We need a bracket that carries an equipment shelf on an upright 80 x 80 mm slotted column. Two work together, one on the column's front face and one on its back. Measure from the column's centre line and the shelf's underside.

- Column: M8 threads in its slots, 20 mm either side of centre, 35 and 180 mm down.
- Shelf: 5.5 mm holes for M5, 60 and 120 mm inboard and 22 mm outboard, in line over the bracket's mid-thickness.
- Two acetal guide pegs, 8.08 mm across, 20 mm inboard, 10 and 195 mm down, pressed in.
- Lead-screw nut on the back bracket: M5 screws 17 mm either side of centre, 107 mm down.

Worst load is 59 N m per bracket, tipping the shelf inboard. The shelf extends 305 mm inboard. Indoor use. Quantity is 48 a year, for both left and right columns.

The bracket must hold a shelf square to its column, and one shape should serve front, back, left and right.

I cut it by laser from 10 mm 6061-T6 plate. The shelf's screws enter the top edge, and 10 mm leaves 2.5 mm of metal on each side of an M5 thread. All other holes go straight through, so the piece can be turned over for any of the four places.

It is 205 mm deep at the column. That takes both rows of M8 screws, 145 mm apart: 59 N m / 0.145 m puts about 410 N on a row. Bending stress at that depth is little over 1 MPa, even through the holes, so the lower edge can slope up to 8 mm at the tip, 255 mm inboard, which saves weight under the shelf.

Laser holes are not accurate enough for the pegs, so a jig reams those two to 8 mm. The same jig places the M5 threads. Corners are rounded by 2 mm.

The model, in FreeCAD:

```python
"""Gusset. x runs outboard, with the column's centre line at x = 575; y runs up from the shelf's underside; z = 0 is mid-thickness."""

import FreeCAD as App
import Part
from FreeCAD import Vector
from math import radians, tan

PITCH = {2.5: 0.45, 2.85: 0.635, 3: 0.5, 3.5: 0.794, 4: 0.7, 5: 0.8, 6: 1, 8: 1.25, 12: 1, 16: 1, 20: 1}  # 2.85 is #4-40, 3.5 is #6-32
CORE = {2.5: 2.05, 2.85: 2.25, 3: 2.5, 3.5: 2.7, 4: 3.3, 5: 4.2, 6: 5, 8: 6.8}
CLEAR = {2.5: 2.9, 3: 3.4, 4: 4.5, 5: 5.5, 6: 6.6, 8: 9}
PROFILE = 80
GRID = 20
COLUMN_X = 575
SHELF_OUT = 605
GUSSET_T, GUSSET_TIP, GUSSET_H = 10, 320, 205
BOLT_HIGH, BOLT_LOW = -35, -180
GUSSET_BOLTS = [(COLUMN_X + s * GRID, z) for s in (-1, 1) for z in (BOLT_HIGH, BOLT_LOW)]
GUSSET_SCREWS = (455, 515, 597)
GLIDE_D = 8
GLIDES = [(COLUMN_X - GRID, z) for z in (-10, 10 - GUSSET_H)]
LIFT_NUT_Z = -107
LIFT_SCREWS = (-17, 17)
Y = Vector(0, 1, 0)
Z = Vector(0, 0, 1)


def face_at(z, points):
    return [Vector(x, y, z) for x, y in points]


def hole(shape, spots, d, depth, way=Z, point=False):
    """Holes that go in against way from each spot; point: they end in the drill's cone."""
    into = way * -1
    for spot in spots:
        shape = shape.cut(Part.makeCylinder(d / 2, depth, spot, into))
        if point:
            shape = shape.cut(Part.makeCone(d / 2, 0, d / 2 / tan(radians(59)), spot + into * depth, into))
    return shape


def tapped(shape, spots, d, depth, way):
    """Blind threads, drilled three pitches deeper."""
    shape = hole(shape, spots, d, depth, way)
    return hole(shape, spots, CORE[d], depth + 3 * PITCH[d], way, point=True)


side = [(GUSSET_TIP, 0), (GUSSET_TIP, -8), (COLUMN_X - PROFILE / 2, -GUSSET_H), (SHELF_OUT, -GUSSET_H), (SHELF_OUT, 0)]
outline = Part.makePolygon(face_at(-GUSSET_T / 2, side + side[:1]))
part = Part.Face(outline).extrude(Z * GUSSET_T)
corners = [e for e in part.Edges if e.BoundBox.ZLength > GUSSET_T / 2]
part = part.makeFillet(2, corners)

part = hole(part, face_at(GUSSET_T / 2, GUSSET_BOLTS), CLEAR[8], GUSSET_T)
part = tapped(part, [Vector(x, 0, 0) for x in GUSSET_SCREWS], 5, 12, Y)
part = hole(part, face_at(GUSSET_T / 2, GLIDES), GLIDE_D, GUSSET_T)
part = hole(part, face_at(GUSSET_T / 2, [(COLUMN_X + x, LIFT_NUT_Z) for x in LIFT_SCREWS]), 5, GUSSET_T)  # for the lead screw's nut

result = part.removeSplitter()
Part.show(result)
```
